- Round blue ornament on the ankle of a desktop robot, meant to look like a joint with a dark centre.
- Datum: the flat floor of a pocket in the boot, 16.8 mm across.
- In the pocket's middle is a pilot hole for a black 2.9 × 9.5 pan-head screw; the head is 5.5 mm across and 2.4 high. At least 6 mm of the screw should grip the boot.
- No separate part or paint for the dark centre.
- Four per robot, 400 a year, the same for inner and outer ankles. Indoors, no load.

The black screw head is the dark centre. It sits in a 6.6 mm recess on a 2 mm floor, which leaves 7.5 mm of thread for the boot. The hub round it is 5.2 mm high, so the 2.4 mm head ends 0.8 mm below the rim and reads as part of the ornament.

The body is 16.4 mm across, 0.2 mm a side less than the pocket, so the pocket centres it. From 3.2 mm up it steps in to the hub, with rounded edges.

Being fully round, it has no right way to turn and serves all four places. It is solid blue PLA, printed on its back in 0.12 mm layers, so the visible steps stay fine and the screw clamps on full material.

CAD program (CadQuery, mm):

```python
"""Ankle ring."""

import cadquery as cq

FIT = 0.2  # a side, between the screw and its hole
ANKLE_PROFILE = [(8.2, 0), (8.2, 3.2), (5.6, 3.7), (5.2, 5.2), (3.3, 5.2)]
SHELL_SCREW = (2.9, 9.5)
ANKLE_GRIP = 2

hole = SHELL_SCREW[0] / 2 + FIT

section = (
    cq.Sketch()
    .polygon([(hole, 0), *ANKLE_PROFILE, (ANKLE_PROFILE[-1][0], ANKLE_GRIP), (hole, ANKLE_GRIP), (hole, 0)])
    .vertices(">Y or (>X and (not <Y))")  # the top corners and the outer rim
    .fillet(0.8)
    .reset()
)

result = cq.Workplane("XZ").placeSketch(section).revolve(360, (0, 0, 0), (0, 1, 0))
```
